Two cast trays of a drone's body stand apart to leave room for the battery, and on each side a stack of two of these pieces bridges them; that makes 80,000 a year. Measured from the front end, on the centreline of its 50 mm width, vertical M8 bolts pass through both pieces 16 mm toward the battery, at 13, 45, 150 and 182 mm; the stack must be 70 mm high, and a battery guide takes one 3.9 mm tapping screw at 98 mm, at mid-height of the inner side. Each piece bears up to 380 N m of upward bending, and cables up to 8 mm thick should run through it lengthwise, out of the spray.

A constant section with a cable way inside asks for an extrusion, here 6061-T6, sawn to 195 mm, drilled and anodised. Each rail is 50 x 35 mm.

I split the inside into two chambers. The one on the battery's side is only 9 mm wide and is centred on the bolts. Its 4.5 and 2.5 mm walls stand close beside each M8, so tightening doesn't cave in the 2.5 mm top and bottom. The other chamber, 32 x 30 mm, is free for cables. The thick inner wall also gives the guide's screw its thread. Its hole is 3.4 mm, as the usual 3.1 mm suits thin sheet: in 4.5 mm of 6061-T6 a 3.9 mm tapping screw would drive too hard in that and could shear.

At a bolt hole the section modulus is about 4,200 mm³, so 380 N m gives 90 MPa, well inside what 6061-T6 bears. The holes lie symmetrically about mid-height, so the same rail turned over serves the other side.

The model, in build123d:

```python
"""Side rail. y runs from front to rear, with the front end at y = -165; x = 0 is the middle of the width, and the battery lies toward -x."""

import math
from build123d import *

CLEAR = {3: 3.4, 4: 4.5, 5: 5.5, 6: 6.6, 8: 8.4}
RAIL_X, RAIL_W, RAIL_H, RAIL_Y = 183, 50, 35, (-165, 30)
RAIL_BOLT_X, RAIL_BOLT_Y, RAIL_INNER_WALL = 167, (-152, -120, -15, 17), 4.5
GUIDE_Y = -67
CUT = Mode.SUBTRACT
X = Vector(1, 0, 0)
Z = Vector(0, 0, 1)
ALONG_Y = Plane.ZX  # sketches in (z, x), heights along y


def tan(angle):
    return math.tan(math.radians(angle))


def corners(u, v, centre=(0, 0)):
    return [(centre[0] + a * u, centre[1] + b * v) for a, b in ((-1, -1), (1, -1), (1, 1), (-1, 1))]


def outline(points, r=0):
    """A polygon with rounded corners."""
    turn = sum(a[0] * b[1] - a[1] * b[0] for a, b in zip(points, [*points[1:], points[0]]))
    with BuildSketch(mode=Mode.PRIVATE) as sketch:
        Polygon(*(points if turn > 0 else points[::-1]), align=None)
        if r:
            fillet(sketch.vertices(), r)
    return sketch.sketch.face()


def rect(u0, u1, v0, v1, r=0):
    return outline([(u0, v0), (u1, v0), (u1, v1), (u0, v1)], r)


def pad(sketch, start, end, draft=0, on=Plane.XY, mode=Mode.ADD):
    """Extrudes a sketch from one height to another; it narrows by the draft on the way."""
    if draft:
        far = Face(sketch.outer_wire().offset_2d(-abs(end - start) * tan(draft), Kind.INTERSECTION))
        solid = loft([sketch, Pos(0, 0, end - start) * far], ruled=True, mode=Mode.PRIVATE)
    else:
        solid = extrude(sketch, end - start, dir=Z, mode=Mode.PRIVATE)
    add([plane.offset(start) * solid.solid() for plane in (on if isinstance(on, list) else [on])], mode=mode)


def of_revolution(profile):
    return revolve(Face(Wire.make_polygon([(r, 0, z) for r, z in profile])), Axis.Z, mode=Mode.PRIVATE).solid()


def hole(at, along, d, depth, **more):
    return {"at": tuple(at), "along": tuple(along), "d": d, "depth": depth, **more}


def drill(holes):
    """Drilled holes with their points; threads are plain, at the major diameter."""
    tools = []
    for h in holes:
        r, depth = h.get("ream", h["d"]) / 2, h["depth"]
        mouth = [(h["tap"] / 2, 0), (h["tap"] / 2, h["tap_depth"]), (r, h["tap_depth"])] if "tap" in h else [(r, 0)]
        profile = [(0, -1), (mouth[0][0], -1), *mouth[1:], (r, depth), (0, depth + 0.6 * r)]
        tools.append(Plane(h["at"], z_dir=h["along"]) * of_revolution(profile))
    add(tools, mode=CUT)


RAIL_HOLES = [*(hole((RAIL_BOLT_X - RAIL_X, y, RAIL_H / 2), -Z, CLEAR[8], RAIL_H + 1) for y in RAIL_BOLT_Y),
              hole((-RAIL_W / 2, GUIDE_Y, 0), X, 3.4, RAIL_INNER_WALL + 1)]  # for a 3.9 tapping screw in a thick wall


def rail_section():
    """Two chambers: a narrow one with thick walls that bears the bolts, and a cable way."""
    web, h, w = RAIL_BOLT_X - RAIL_X + 4.5, RAIL_H / 2 - 2.5, RAIL_W / 2
    with BuildSketch(mode=Mode.PRIVATE) as section:
        add(outline(corners(RAIL_H / 2, w), 3))
        add([rect(-h, h, RAIL_INNER_WALL - w, web, 1), rect(-h, h, web + 2.5, w - 2, 1)], mode=CUT)
    return section.sketch.face()


with BuildPart() as part:
    pad(rail_section(), *RAIL_Y, on=ALONG_Y)
    drill(RAIL_HOLES)

result = part.part
```
